Users of our syringe pump set where the plungers stop by moving a stop along a guide rod. Design that stop.

The rod is hardened stainless steel, 5.96 mm in diameter and smooth; it also guides the moving carriage, so it must not be marked. The carriage's flat steel bracket runs into the stop along the rod. The motor then stalls at up to 500 N, and the stop must not slip. It is moved by hand after one fastener is loosened with a hex key, and must slide freely then.

At the end of the longest stroke only 8.5 mm of rod is left between the carriage's bracket and a fixed one. Syringe plungers pass 12 mm from the rod's axis. The part gets wet with whatever the syringes hold. One goes on each pump, 500 pumps a year.

A set screw would bruise the rod, so the collar is slit and clamps all round. I turn it from 303 stainless, 17 mm outside and 7 mm long. That fits the 8.5 mm left at full stroke, and its 8.5 mm radius clears the plungers by 3.5 mm. The corner of the screw's head stands out to 9.2 mm and clears them by 2.8 mm.

The bore is reamed to 5.99 mm: 0.03 mm of play lets it slide, and the screw closes it. A 1 mm slit on one side is drawn together by an M2.5 screw, 5.5 mm off the axis.

Of the pull in the grade 12.9 screw, about 0.8 kN goes into bending the 5.5 mm thick far wall until the bore grips. Leverage about that wall roughly doubles the force of the rest on the rod. At 2 kN and a friction of 0.12, two halves hold 2 × 0.12 × 2.3 kN, about 550 N, against 500, which is too close. So the screw must be tightened to 2.5 kN, about 1 N·m on a greased thread: the halves then hold 2 × 0.12 × 3.3 kN, about 790 N. That is an estimate to test. A 12.9 screw rusts when wet, but a stainless A2-70 one would yield at 1.5 kN, so this one is kept greased and changed when it shows rust. The screw's head sits in a milled seat, and the 0.3 mm chamfers keep the bore's end edges off the rod. The slit leaves two sharp edges along the bore, which must be deburred.

CAD program (build123d, mm):

```python
"""Stop collar. Slit along +x; its screw comes from +y."""

from math import radians, tan
from build123d import *

MOUTH = 0.3
COLLAR_D = 17
COLLAR_W = 7
COLLAR_SLIT = 1
COLLAR_SCREW = 5.5
COLLAR_SEAT = 2.5
COLLAR_BORE, COLLAR_THREAD, COLLAR_CLEAR, COLLAR_HEAD = 5.99, 2.5, 2.7, 4.7
DOWN = (Align.CENTER, Align.CENTER, Align.MAX)
REAR = (0, 1, 0)


def facing(at, way):
    return Location(Plane(at, z_dir=way))


def holes(spots, way, d, depth, point=False, mouth=0):
    """Holes from spots on a face that looks toward way, with the drill's point and a lead-in."""
    with Locations(*[facing(at, way) for at in spots]):
        Cylinder(d / 2, depth, align=DOWN, mode=Mode.SUBTRACT)
        if mouth:
            Cone(d / 2, d / 2 + mouth, mouth, align=DOWN, mode=Mode.SUBTRACT)
        if point:
            with Locations((0, 0, -depth)):
                Cone(0, d / 2, d / 2 / tan(radians(70)), align=DOWN, mode=Mode.SUBTRACT)


with BuildPart() as collar:
    Cylinder(COLLAR_D / 2, COLLAR_W)
    Hole(COLLAR_BORE / 2)
    chamfer(collar.edges().filter_by(GeomType.CIRCLE), MOUTH)
    Box(COLLAR_D / 2, COLLAR_SLIT, COLLAR_W, align=(Align.MIN, Align.CENTER, Align.CENTER), mode=Mode.SUBTRACT)
    holes([(COLLAR_SCREW, COLLAR_D / 2, 0)], REAR, COLLAR_THREAD, COLLAR_D)
    holes([(COLLAR_SCREW, COLLAR_D / 2, 0)], REAR, COLLAR_CLEAR, COLLAR_D / 2)
    holes([(COLLAR_SCREW, COLLAR_D / 2, 0)], REAR, COLLAR_HEAD, COLLAR_D / 2 - COLLAR_SEAT)

result = collar.part
```
